- Housing for the motor and gears in a toy robot's foot. Two a robot: 200,000 a year. Lint must stay out.
- Datum: the wheel axle, y rearward, z up; d from the plane where a flat lid closes the case.
- Motor at (-34, 18): can 20.1 mm, 15.1 mm over its flats, 25 mm long. Front face at d = 12.2, with a 6.1 mm boss, 1.6 mm high.
- Three gears, 15.7 mm across, on 2 mm steel pins at (-26, 12), (-18, 6) and (-8, 6). Their upper faces lie at d = 10.5, 8 and 5.5.
- Axle, 2 mm, with a 15.7 mm gear at d = 0.5 to 2.9. A road wheel's face runs at d = 30.45.
- Two of the foot's 3.7 mm pegs, at (-46.3, 6.3) and (-9.5, 19), enter 4 mm from d = 30.2. Two more, at the same places, come through the lid and reach d = 2.8.
- The lid is held by two 2.2 x 6.5 mm tapping screws. Its posts hold the other ends of the steel pins, which are 12 mm long, the first one up to d = 5.35, and carry the axle.
- Loads: 5.4 N on the axle, 12 N between teeth when stalled, 1.7 mN·m from the motor.

The wheel runs 18 mm beyond the motor's mounting face. A bearing in that face would leave the wheel hanging on a thin axle. I raise a 17.4 mm drum from it to d = 30.2, which puts a 3 mm long bearing 0.25 mm from the wheel.

The case is ABS with 1.2 mm walls, moulded in one piece so that all shaft centres come from one tool and keep their 10 mm spacing. The gear room is 11 mm deep, 0.5 mm more than the highest gear. Posts hold the steel pins in blind 2 mm bores and end 0.15 mm above the second and third gears. For the first gear that would be too much: its teeth run only 0.1 mm under the motor's boss and could rise against it. Its post reaches down to d = 10.5; the gear keeps 0.15 mm of play at the lid.

A cradle 9 mm high surrounds the motor. Its first 2.5 mm grips the can with 0.04 mm of interference; the rest is free, so that the motor goes in easily. The cradle's corner radius is 4 mm, which clears the edges of the can's flats by 0.06 mm; with 4.6 mm the corners would pinch them by up to 0.05 mm. The can's flats take its torque.

Two bosses inside take the lid's screws, and two tubes outside receive two of the foot's pegs. The two that come through the lid end in the gear room, clear of the gears.

The part in CadQuery (millimetres):

```python
"""Gear case. X is the brief's y, Y its z and Z its d; the wheel axle stands at (25, 12)."""

import math
import cadquery as cq

WALL = 1.5
RIB_DRAFT = 0.6  # degrees, on the walls and bosses of this case
ROOT = 0.4  # radius at the roots of bosses
TIGHT = 0.04  # interference of the cradle on the can's diameter and over its flats
LEAD_IN = 0.3
PILOT_D = 1.75
BOSS_D = 4.5
SPIGOT = 0.8
PIN_D = 2  # steel pins and axles
GEAR_STEP = 2.5
HUB_D = 3.9
WHEEL_D = 24
MOTOR_AT, GEARS_AT, AXLE_AT = (-9, 30), [(-1, 24), (7, 18), (17, 18)], (25, WHEEL_D / 2)
CASE_WALL, CASE_ROOM, CASE_HALF, DRUM_D = 1.2, 11, 15.7, 15
CASE = [(-26.5, 13.5, 3.6), (-3, 7.4, 8), (34.6, 0.5, 9.5), (34.6, 22, 8), (18, 36, 4), (3, 39.6, 6), (-17, 40.5, 6), (-23, 34.5, 6)]
CASE_SCREWS, CASE_MOUNTS, MOUNT_D = [(-5, 13.2), (6.5, 32.8)], [(-21.3, 18.3), (15.5, 31)], 3.8
MOTOR_D = 20.1
MOTOR_FLATS = 15.1
MOTOR_BOSS_D = 6.1


def oblong(x0, y0, x1, y1, r=0):
    return [(x0, y0, r), (x1, y0, r), (x1, y1, r), (x0, y1, r)]


def inset(points, by):
    """The outline (x, y, corner radius) moved inward."""
    ring = list(zip(points[-1:] + points[:-1], points, points[1:] + points[:1]))
    way = math.copysign(1, sum(p[0] * q[1] - q[0] * p[1] for _, p, q in ring))
    moved = []
    for o, p, q in ring:
        a = cq.Vector(p[0] - o[0], p[1] - o[1], 0).normalized()
        b = cq.Vector(q[0] - p[0], q[1] - p[1], 0).normalized()
        shift = cq.Vector(-a.y - b.y, a.x + b.x, 0) * (way * by / (1 + a.dot(b)))
        radius = max(p[2] - by * way * math.copysign(1, a.cross(b).z), 0.2) if p[2] else 0
        moved.append((p[0] + shift.x, p[1] + shift.y, radius))
    return moved


def contour(workplane, points):
    """A closed wire through (x, y) or (x, y, corner radius)."""
    corners = []
    for o, p, q in zip(points[-1:] + points[:-1], points, points[1:] + points[:1]):
        at = cq.Vector(p[0], p[1], 0)
        if len(p) > 2 and p[2]:
            a = (cq.Vector(o[0], o[1], 0) - at).normalized()
            b = (cq.Vector(q[0], q[1], 0) - at).normalized()
            half = math.acos(a.dot(b)) / 2
            run = p[2] / math.tan(half)
            middle = at + (a + b).normalized() * (p[2] / math.sin(half) - p[2])
            corners.append([(v.x, v.y) for v in (at + a * run, middle, at + b * run)])
        else:
            corners.append([(p[0], p[1])])
    path = workplane.moveTo(*corners[0][0])
    for i, corner in enumerate(corners):
        if i:
            path = path.lineTo(*corner[0])
        if len(corner) == 3:
            path = path.threePointArc(corner[1], corner[2])
    return path.close()


def prism(points, z0, z1, draft=RIB_DRAFT, true_at=None):
    """A drafted extrusion that narrows from z0 to z1 and has the outline's size at true_at (or z0)."""
    slope, true_at = math.tan(math.radians(draft)) * math.copysign(1, z1 - z0), z0 if true_at is None else true_at
    wires = [contour(cq.Workplane("XY", origin=(0, 0, z)), inset(points, (z - true_at) * slope)).val() for z in (z0, z1)]
    return cq.Workplane(obj=cq.Solid.makeLoft(wires, True))


def post(at, d, z0, z1, draft=RIB_DRAFT):
    """A round boss or core pin of diameter d at z0 that thickens toward z1."""
    height = abs(z1 - z0)
    end = d / 2 + height * math.tan(math.radians(draft))
    return cq.Workplane(obj=cq.Solid.makeCone(d / 2, end, height, cq.Vector(at[0], at[1], z0), cq.Vector(0, 0, z1 - z0)))


def rooted(at, d, tip, root, draft=RIB_DRAFT):
    """A round boss of diameter d at its tip that runs out in a radius into the flat wall at root."""
    r, under = d / 2 + abs(root - tip) * math.tan(math.radians(draft)), root + math.copysign(0.5, root - tip)
    return turned([(0, tip), (d / 2, tip), (r, root, ROOT), (r + ROOT, root), (r + ROOT, under), (0, under)], at)


def pin(at, d, z0, z1):
    return cq.Workplane("XY", origin=(at[0], at[1], z0)).circle(d / 2).extrude(z1 - z0)


def eased(at, d, floor, mouth, draft=0, lead=LEAD_IN):
    """A bore with a lead-in at its mouth; its diameter at the floor is d."""
    r, out = d / 2 + abs(mouth - floor) * math.tan(math.radians(draft)), math.copysign(1, mouth - floor)
    return turned([(0, floor), (d / 2, floor), (r, mouth - out * lead), (r + lead + 0.05, mouth + out * 0.05), (0, mouth + out * 0.05)], at)


def turned(profile, at):
    """A body of revolution from (radius, height, corner radius) about an upright axis through at."""
    return contour(cq.Workplane("XZ"), profile).revolve(360, (0, 0), (0, 1)).translate((at[0], at[1], 0))


def pilot(at, mouth, end):
    """The drafted core hole for a tapping screw."""
    return post(at, PILOT_D, mouth, end, -RIB_DRAFT)


GEAR_FACES = [CASE_ROOM - 0.5 - GEAR_STEP * k for k in range(3)]  # from the case's parting
POST_ENDS = [GEAR_FACES[0], *(face + 0.15 for face in GEAR_FACES[1:3])]  # the first keeps its gear off the motor's boss
CASE_TOP = 2 * CASE_HALF - CASE_WALL
MOTOR_FACE = CASE_ROOM + CASE_WALL


def motor_can(z0, z1, grow=0, at=(0, 0)):
    flats = cq.Workplane("XY", origin=(at[0], at[1], z0)).rect(30, MOTOR_FLATS + grow).extrude(z1 - z0)
    return pin(at, MOTOR_D + grow, z0, z1).intersect(flats)


(x, y), grip = MOTOR_AT, MOTOR_FACE + 2.5
cradle = oblong(x - MOTOR_D / 2, y - MOTOR_FLATS / 2, x + MOTOR_D / 2, y + MOTOR_FLATS / 2, 4)  # its corners clear the edges of the can's flats

outside = prism(CASE, 0, MOTOR_FACE).union(prism(inset(cradle, -1.4), MOTOR_FACE - 1, MOTOR_FACE + 9))
deck = outside.faces("|Z").faces(">Z[1]").val()
outside = outside.newObject([edge for wire in deck.innerWires() for edge in wire.Edges()]).fillet(ROOT)
outside = outside.union(rooted(AXLE_AT, DRUM_D + 2 * CASE_WALL, CASE_TOP, MOTOR_FACE))
for at in CASE_MOUNTS:
    outside = outside.union(rooted(at, MOUNT_D + 2.2, CASE_TOP, MOTOR_FACE))
outside = outside.cut(motor_can(MOTOR_FACE, grip, -TIGHT, MOTOR_AT))
outside = outside.cut(prism(inset(cradle, -0.1), MOTOR_FACE + 10, grip, RIB_DRAFT, grip))
for at in CASE_MOUNTS:
    outside = outside.cut(post(at, MOUNT_D - 0.3, MOTOR_FACE, CASE_TOP + 1))

hollow = prism(inset(CASE, CASE_WALL), -1, CASE_ROOM, RIB_DRAFT, 0).faces(">Z").edges().fillet(CASE_WALL / 2)
drum = post(AXLE_AT, DRUM_D, CASE_TOP - CASE_WALL, CASE_ROOM - 1).faces(">Z").edges().fillet(CASE_WALL / 2)
hollow = hollow.union(drum)
for at in CASE_SCREWS:
    hollow = hollow.cut(rooted(at, BOSS_D, 0, CASE_ROOM))
for at, end in zip(GEARS_AT, POST_ENDS):
    hollow = hollow.cut(post(at, HUB_D - 0.1, end, CASE_ROOM + 1))
hollow = hollow.cut(pin(AXLE_AT, 5, CASE_TOP - 3, CASE_TOP))
for at in CASE_SCREWS:
    hollow = hollow.union(pilot(at, -SPIGOT - 0.1, CASE_ROOM - 0.5))
for at, end in zip(GEARS_AT, POST_ENDS):
    hollow = hollow.union(eased(at, PIN_D, CASE_ROOM + 0.4, end, RIB_DRAFT))
hollow = hollow.union(eased(AXLE_AT, PIN_D + 0.2, 40, CASE_TOP - 3, lead=0.6))
hollow = hollow.union(pin(MOTOR_AT, MOTOR_BOSS_D + 0.1, 5, MOTOR_FACE + 1))

result = outside.cut(hollow)
```
